A farm robot's engine bonnet tips forward and is held open by a hooked stay. This part hangs the stay's pivot under the deck.

- Pivot: an M10 × 35 screw, its axis level and crosswise, 63.2 mm below the deck's flat underside. The deck is 4.8 mm steel plate.
- The screw also carries the stay (7.9 mm), two 2 mm washers and an 11.4 mm lock nut, so this part may be up to 11 mm thick there.
- The stay swings on the screw beside this part. Its eye has a radius of 13 mm.
- Load: a 200 N push at the open bonnet's far edge becomes a 5.2 kN pull at the pivot, level and fore-and-aft.
- Outdoors, with mud and washing.
- 20 a year.

The pull acts 63 mm below the deck, so this is a short cantilever bent in its own plane. A flat plate on edge suits that: laser-cut from 7.9 mm S235 and welded to the deck, with no bend and no tool.

It widens from 26 mm at the rounded nose to 90 mm at the deck, roughly as the bending grows. At the weld the stress is 5,200 × 63.2 / (7.94 × 90² / 6) = 31 MPa, and 40 mm above the hole it is about 32 MPa. The stay pulls 10 mm beside the plate's middle, which adds about 27 MPa of shear from twist at the weld. A parallel strip as narrow as the nose would see over 350 MPa at the deck and yield.

The hole is 10.5 mm, close on the M10 screw so that the stay doesn't rattle. The nose ends 13 mm below the hole, level with the stay's eye, so nothing sticks out past it. The 7.9 mm thickness leaves the lock nut its full thread.

CAD program (FreeCAD, mm):

```python
"""Stay lug. Its origin lies on the pivot's axis, in the face toward the stay, with z up to the deck; the heights in DECK_Z and STAY_AT count from the ground."""

import FreeCAD as App
import Part
from FreeCAD import Vector

T5 = 4.76
T8 = 7.94
DECK_Z = 425
HULL_TOP = DECK_Z - T5
STAY_AT = (160, 357)
STAY_EYE = 13

top = HULL_TOP - STAY_AT[1]
outline = Part.makePolygon([
    Vector(0, STAY_EYE, -STAY_EYE),
    Vector(0, 45, top),
    Vector(0, -45, top),
    Vector(0, -STAY_EYE, -STAY_EYE),
    Vector(0, STAY_EYE, -STAY_EYE),
])
lug = Part.Face(outline).extrude(Vector(T8, 0, 0))

# the two lower corners, round the eye
corners = [
    e for e in lug.Edges
    if abs(e.CenterOfMass.x - T8 / 2) < 0.01 and abs(e.CenterOfMass.z + STAY_EYE) < 0.01
]
lug = lug.makeFillet(12, corners)

hole = Part.makeCylinder(10.5 / 2, T8 + 2, Vector(-1, 0, 0), Vector(1, 0, 0))
result = lug.cut(hole)
Part.show(result)
```
